This is the metal wheel of a sewer crawler, without its rubber. Count from the inner edge of the tyre, outward.

The axle offers a 15 mm shoulder at 9 and a hexagon 9.9 mm across from 9 to 22.5. An M6 screw with a 16 mm head pulls the wheel onto the shoulder. A fixed 40 mm bearing boss reaches out to 7.5 and must stay clear. The tyre will be vulcanised on; it is 120 mm across and 34 mm wide, and needs about 10 mm of rubber under its tread.

The drive can put 11 N m into one wheel, and the vehicle skids sideways when it steers. Expect silt, sewage and knocks. Crews change wheels at the roadside. Six go on each of 60 vehicles, so 360 a year.

The bearing boss sits partly inside the wheel, so the wheel is a dish, open toward the hull. I turn it from 6061, mill the face and broach the hexagon.

The rim is 100 mm across, which leaves the 10 mm of rubber. A groove 6 mm wide and 1.5 mm deep keys the tyre against side loads, in addition to the bond. The rim is 3.5 mm thick under that groove.

The hub starts at 9, on the axle's shoulder, and ends at 23, which is 0.5 mm beyond the axle. The screw therefore clamps the wheel. The hexagon carries the torque over 13.5 mm, and one screw frees the wheel.

The face slopes out from the hub to the rim. Stepped hollows behind it follow the slope and keep the web about 5.5 mm thick at their inner edges. Five recesses, 2.5 mm deep, leave about 2.7 mm along the axle at the thinnest, which is 2.5 mm square to the face. Five slots pass right through.

CAD program (CadQuery, mm):

```python
"""Wheel."""

import cadquery as cq
import math

TYRE_WIDTH = 34
RIM_D, RIM_WIDTH, DISH_D = 100, 20, 85
RIM_GROOVE_D, RIM_GROOVE = 97, (10, 16)  # keys the tyre, which is vulcanised on
HUB_BACK, HUB_FACE, HUB_SEAT_D, HEXAGON = 9, 23, 18, 10  # from the tyre's inner face
SPOKES, SPOKE_DEPTH, SPOKE_SLOT_R, SPOKE_SLOT, SPOKE_SLOT_ANGLE = 5, 2.5, 19, (9, 4.5), 4
SPOKE_RECESS, SPOKE_RECESS_R = [(12.5, -4), (39, -8.5), (39, 8.5), (12.5, 4)], 2.2
WHEEL_HOLLOWS = [(14, 45, 19), (20.5, 45, 21.3), (27, 44, 23.5)]  # radii and depth


def turned(profile):
    """Revolves corners (diameter, z) about Z."""
    return cq.Workplane("XZ").polyline([(d / 2, z) for d, z in profile]).close().revolve(360, (0, 0), (0, 1))


WHEEL_RECESS_D = 92
TYRE_SEAT = [(RIM_D, 0), (RIM_D, RIM_GROOVE[0]), *[(RIM_GROOVE_D, z) for z in RIM_GROOVE], (RIM_D, RIM_GROOVE[1]), (RIM_D, RIM_WIDTH), (DISH_D + 1, TYRE_WIDTH)]
WHEEL = [(WHEEL_RECESS_D, 0), *TYRE_SEAT, (DISH_D, TYRE_WIDTH), (HUB_SEAT_D, HUB_FACE), (0, HUB_FACE), (0, HUB_BACK), (WHEEL_RECESS_D, HUB_BACK)]


def make_wheel():
    # the floor of a spoke's recess runs parallel to the dish
    above_floor = (
        cq.Workplane("XZ")
        .polyline([
            (HUB_SEAT_D / 2, HUB_FACE - SPOKE_DEPTH),
            (DISH_D / 2, TYRE_WIDTH - SPOKE_DEPTH),
            (DISH_D / 2, 2 * TYRE_WIDTH),
            (HUB_SEAT_D / 2, 2 * TYRE_WIDTH),
        ])
        .close()
        .extrude(DISH_D / 2, both=True)
    )
    recess = (
        cq.Workplane("XY")
        .polyline(SPOKE_RECESS)
        .close()
        .extrude(2 * TYRE_WIDTH)
        .edges("|Z")
        .fillet(SPOKE_RECESS_R)
        .intersect(above_floor)
    )

    wheel = turned(WHEEL)
    for i in range(SPOKES):
        wheel = wheel.cut(recess.rotate((0, 0, 0), (0, 0, 1), i * 360 / SPOKES))
    for inner, outer, depth in WHEEL_HOLLOWS:
        wheel = wheel.cut(cq.Workplane("XY").circle(outer).circle(inner).extrude(depth))

    hexagon = cq.Workplane("XY").polygon(6, HEXAGON / math.cos(math.pi / 6)).extrude(TYRE_WIDTH)
    slots = (
        cq.Workplane("XY")
        .polarArray(SPOKE_SLOT_R, SPOKE_SLOT_ANGLE, 360, SPOKES)
        .slot2D(*SPOKE_SLOT)
        .extrude(TYRE_WIDTH)
    )
    return wheel.cut(hexagon).cut(slots)


result = make_wheel()
```
